This is the frame round the robot's touch screen, the part that visitors look at and lean on, with up to 100 N. 20 a year, in the house colour.

Datum: the picture's centre, in a plane that leans back 4 degrees. The picture is 338 x 270; its glass lies 17 behind the plane. A foam surround, 362 x 294 outside, 340 x 272 inside and 15 thick, is stuck on the monitor round the glass and fills the room up to the back of the frame's opening. The robot's body is an upright, nearly elliptical barrel, 317 in half width and 332 in half length at this height. Its front is 16 behind the datum. A door begins 264 below the datum at the middle.

Two supports, 30 x 106, stand on the body at 204 to either side, with their front faces 4 ahead of the plane. The left one holds a microphone, which looks out 206 to the left and 26 up through a 10 mm hole. A card reader, 70 x 48 x 9, also goes behind the frame, below the picture; it has a window 45.4 square and 3 thick. No edge may catch a sleeve.

A frame half a metre across, at 20 a year and likely to be restyled, suits vacuum forming: one cheap tool, ABS with a 3 mm wall.

I start from a round cushion and scoop it flat across the screen, 7 ahead of the picture plane. That leaves flat cheeks whose inner faces meet the supports. The picture lies in a bevelled well with an opening of 342 x 274, 2 mm clear on each side. Below it the scoop turns outward by 20 degrees. The reader sits in this chin, 177 below the centre, and faces up toward a hand with a card.

The sides flare by nearly 3 degrees, so the part leaves its tool. Its rear edge is cut to the barrel's curve with an even gap of 0.6, which keeps paint off paint. Someone who leans on a cheek presses through its support onto the body. The chin and the top have no support: 100 N there bends the frame by more than the gap, until its edge rests on the barrel. That carries the load, but paint would rub on paint, so the barrel needs a strip of clear film, 0.2 thick, under the edge at both places. The outer creases are rounded, and all openings are cut along one direction.

The part in build123d (millimetres):

```python
"""Face bezel. The origin is on the floor, at the barrel's axis; the picture's centre, the brief's datum, is at (0, -348, 856).
The robot faces -y, and its left is +x."""

import math
from functools import cache
from build123d import *

BARREL = [(100, 371, 418, 2.45), (230, 373, 418, 2.42), (360, 365, 415, 2.33), (490, 343, 394, 2.21), (620, 325, 365, 2.1),
          (750, 319, 343, 2.05), (880, 317, 329, 2.03), (1010, 314, 317, 2), (1140, 312, 312, 2), (1270, 312, 312, 2)]
SEAM_DRAFT = 1.5                # degrees, where the halves meet
FACE = Plane((0, -348, 856), (1, 0, 0), Vector(0, -1, 0).rotate(Axis.X, -4))     # the screen leans back 4 degrees
CUSHION = Plane((0, -348, 856), (1, 0, 0), Vector(0, -1, 0).rotate(Axis.X, -8))  # the bezel's crown leans further
BEZEL = [(0, 34, 0), (150, 34, 200), (212, 22, 60), (239, -3, 10), (247, -170, 0)]   # radius, height, corner
BEZEL_WIDER, BEZEL_WALL, BEZEL_FLAT = 1.015, 3.0, 7
SCOOP = [(-270, 52, 0), (-146, BEZEL_FLAT, 10), (150, BEZEL_FLAT, 15), (215, 48, 0)]
PICTURE = (338, 270)            # 17 inch, 5:4
SCREEN_W, SCREEN_H = PICTURE[0] + 4, PICTURE[1] + 4     # the bezel's opening
READER_DOWN, READER_W = 33, 46  # along the chin's slope
MIC_AT = (206, 26)
BEZEL_GAP = 0.6
SCREEN_R, READER_R = 3, 7       # corners that the router leaves
MIC_D = 10
CUT = Mode.SUBTRACT


def spot(place, x=0, y=0, z=0):
    return (place * Pos(x, y, z)).position


def way(place, x=0, y=0, z=1):
    return spot(place, x, y, z) - place.position


def outward(azimuth):
    """Level direction, in degrees from straight ahead toward the left side."""
    return Vector(0, -1, 0).rotate(Axis.Z, azimuth)


def rounded(corners):
    """A face from corners (x, y, radius)."""
    points, edges, ends = [Vector(c[0], c[1]) for c in corners], [], []
    for k, p in enumerate(points):
        r = corners[k][2] if len(corners[k]) > 2 else 0
        a, b = (points[k - 1] - p).normalized(), (points[(k + 1) % len(points)] - p).normalized()
        half = math.radians(a.get_angle(b)) / 2
        ends.append((p + a * (r / math.tan(half)), p + (a + b).normalized() * (r / math.sin(half) - r), p + b * (r / math.tan(half))) if r else (p,))
    for k, end in enumerate(ends):
        if (end[0] - ends[k - 1][-1]).length > 1e-6:
            edges.append(Edge.make_line(ends[k - 1][-1], end[0]))
        if len(end) > 1:
            edges.append(Edge.make_three_point_arc(*end))
    face = Face(Wire(edges))
    return face if face.normal_at().Z > 0 else -face


def shifted(line, by):
    """An open line of corners (x, y, radius), moved to its right."""
    points, out = [Vector(c[0], c[1]) for c in line], []
    normals = [(b - a).normalized().cross(Vector(0, 0, 1)) for a, b in zip(points, points[1:])]
    for k, p in enumerate(points):
        m, n = normals[max(k - 1, 0)], normals[min(k, len(normals) - 1)]
        q = p + (m + n) * (by / (1 + m.dot(n)))
        out.append((q.X, q.Y, line[k][2] and line[k][2] + math.copysign(1, m.cross(n).Z) * by))
    return out


def turned(corners):
    """A solid of revolution about z from corners (radius, height, corner radius)."""
    with BuildPart() as body:
        with BuildSketch(Plane.XZ):
            add(rounded(corners))
        revolve(axis=Axis.Z)
    return body.part


def crown(line, inset=0):
    """The round body under a line that runs from the axis outward and down; with inset, the room inside its wall."""
    line = shifted(line, inset)
    return turned([*line, (0, line[-1][1])])


def oval(a, b, n, azimuth):
    d = outward(azimuth)
    return d * (abs(d.X / a) ** n + abs(d.Y / b) ** n) ** (-1 / n)


def half_oval(z, a, b, n, da, db, run_out=15, draft=SEAM_DRAFT):
    """The front half of a level section, da and db inside its line, run out with draft past the middle."""
    bulge = 2 ** (0.5 - 1 / n)
    a, b, n = a - da, b - db, 1 / (0.5 - math.log2(((a + b) * bulge - da - db) / (a + b - da - db)))
    steps = [0, *range(2, 17), 18] if draft else list(range(19))
    points = [oval(a, b, n, k * 10 - 90) + Vector(0, 0, z) for k in steps]
    ends = [Vector(math.tan(math.radians(draft)), s) * a * math.pi / 18 for s in (-1, 1)]
    bow = Edge.make_spline(points, ends, parameters=steps, scale=False)
    back = [points[-1], Vector(a + 1, run_out, z), Vector(-a - 1, run_out, z), points[0]]
    return Wire([bow, *(Edge.make_line(p, q) for p, q in zip(back, back[1:]))])


@cache
def barrel(inset=0, rear=False):
    """The front or rear half of the body, so far inside its skin."""
    if rear:
        return barrel(inset).rotate(Axis.Z, 180)
    sections = []
    for k, (z, a, b, n) in enumerate(BARREL):
        low, high = BARREL[max(k - 1, 0)], BARREL[min(k + 1, len(BARREL) - 1)]
        da, db = (inset * math.hypot(1, (high[i] - low[i]) / (high[0] - low[0])) for i in (1, 2))
        sections.append(half_oval(z, a, b, n, da, db))
    return Solid.make_loft(sections)


SCREEN = FACE.location
CHIN_SLOPE = math.degrees(math.atan2(SCOOP[0][1] - SCOOP[1][1], SCOOP[1][0] - SCOOP[0][0]))
READER = SCREEN * Pos(0, *SCOOP[1][:2]) * Rot(-CHIN_SLOPE, 0, 0) * Pos(0, -READER_DOWN)


def creases(part, plane):
    """The sharp edges of a part that lie in front of a plane."""
    normals = {}
    for face in part.faces():
        for edge in face.edges():
            normals.setdefault(edge, []).append(face.normal_at(edge @ 0.5))
    return [edge for edge, n in normals.items() if n[0].get_angle(n[-1]) > 5 and plane.to_local_coords(edge @ 0.5).Z > 0]


def bezel_body(inset=0):
    """A round cushion, scooped flat across the screen, which lies in a bevelled well."""
    scoop = shifted(SCOOP, inset)
    with BuildPart() as body:
        add(CUSHION.location * crown(BEZEL, inset).rotate(Axis.Z, 90).transform_geometry(Matrix([[BEZEL_WIDER, 0, 0, 0], [0, 1, 0, 0], [0, 0, 1, 0]])))
        with BuildSketch(Plane(FACE.origin, FACE.y_dir, FACE.x_dir)):
            add(rounded([*scoop, (scoop[-1][0], 90), (scoop[0][0], 90)]))
        extrude(amount=300, both=True, mode=CUT)
        fillet(creases(body.part, FACE.offset(0.5 - inset)), 9 - inset)
        for height, grow in ((0, 1), (BEZEL_FLAT + 0.5, 9)):
            with BuildSketch(FACE.offset(height - inset)):
                RectangleRounded(SCREEN_W + 2 * grow + 0.8 * inset, SCREEN_H + 2 * grow + 0.8 * inset, SCREEN_R + grow + 0.4 * inset)
        loft(mode=CUT)
        fillet(creases(body.part, FACE.offset(0.5 - inset)), 5 - inset)
    return body.part


def symmetric(half):
    """A face from the corners of its half at +x."""
    return rounded([*half, *((-c[0], *c[1:]) for c in half[::-1])])


def bezel_openings():
    """Screen, card reader and microphone, as seen along the bezel's draw."""
    screen, reader = (CUSHION.location.inverse() * place * Pos(0, 0, -BEZEL_WALL / 2) for place in (SCREEN, READER))

    def pane(place, w, h, r):
        y, h = place.position.Y, way(place, 0, h, BEZEL_WALL).Y
        return symmetric([(w / 2, y - h / 2, r), (w / 2, y + h / 2, r)])

    mic = Pos(MIC_AT[0], spot(screen, *MIC_AT, BEZEL_FLAT).Y) * Face(Wire.make_circle(MIC_D / 2))
    return {"screen": pane(screen, SCREEN_W, SCREEN_H, SCREEN_R), "reader": pane(reader, READER_W, READER_W, READER_R), "microphone": mic}


with BuildPart() as bezel:
    add(bezel_body())
    add(bezel_body(BEZEL_WALL), mode=CUT)
    add(barrel(-BEZEL_GAP), mode=CUT)
    with BuildSketch(CUSHION):
        add(list(bezel_openings().values()))
    extrude(amount=40, both=True, mode=CUT)

result = bezel.part
```
